- Clamps a micro servo by its ears against a flat mounting plate. A small robot arm uses three.
- Servo case: 23.5 × 12.4 mm. Ears: 32 mm long overall, 2.5 mm thick, as wide as the case.
- The plate has two thread holes for M3, 9.5 mm to each side of the case's middle, across its width. There is no ear under them.
- This part goes on over the bottom of the case with the lead already attached. The lead, three 0.9 mm cores side by side, comes out of one short end.
- An ear may be pulled off the plate with up to 4 N.
- The servo must come out again for repair.
- Dry indoor use; 15 a year.

Servo ears have small holes of their own, but the plate offers only two threads beside the case. A ring that bridges the ears uses those. It is cut by laser from 3 mm acrylic.

The ring is a 38 × 26 mm slot shape with a 23.8 × 12.7 mm window, so it overlaps each ear by 4.1 mm. A notch 4.4 mm wide and 1.8 mm deep at one end of the window lets the lead past as the ring slides on.

The screws pass through 3.2 mm holes where a 2.5 mm gap lies below, so the ring works as a spring. A tenth of a turn past touching bends it by 0.05 mm, for an estimated 9 N at each screw. That is enough against 4 N at an ear. The screws mustn't pull the gap shut: that would crack the ring, which has only 1.55 mm of acrylic between hole and window.

CAD program (CadQuery, mm):

```python
"""Servo collar."""

import cadquery as cq

T = 3  # thickness of the acrylic sheet
CLEAR = 3.2  # an M3 screw passes it
SERVO_L, SERVO_W = 23.5, 12.4
WINDOW = (SERVO_L + 0.3, SERVO_W + 0.3)
LEAD_NOTCH = (1.8, 4.4)
COLLAR_L, COLLAR_W, COLLAR_SCREW = 38, 26, 9.5  # it bridges the servo's ears as a spring: its screws go a tenth of a turn past touching, 9 N each

collar = (
    cq.Workplane("XY")
    .slot2D(COLLAR_L, COLLAR_W)
    .extrude(T)
    .faces(">Z")
    .workplane(origin=(0, 0, T))
    .pushPoints([(0, 0)])
    .rect(*WINDOW)
    .cutThruAll()
    .pushPoints([(WINDOW[0] / 2, 0)])
    .rect(2 * LEAD_NOTCH[0], LEAD_NOTCH[1])  # the lead passes here on the way in
    .cutThruAll()
    .pushPoints([(0, COLLAR_SCREW), (0, -COLLAR_SCREW)])
    .hole(CLEAR)
)

result = collar
```
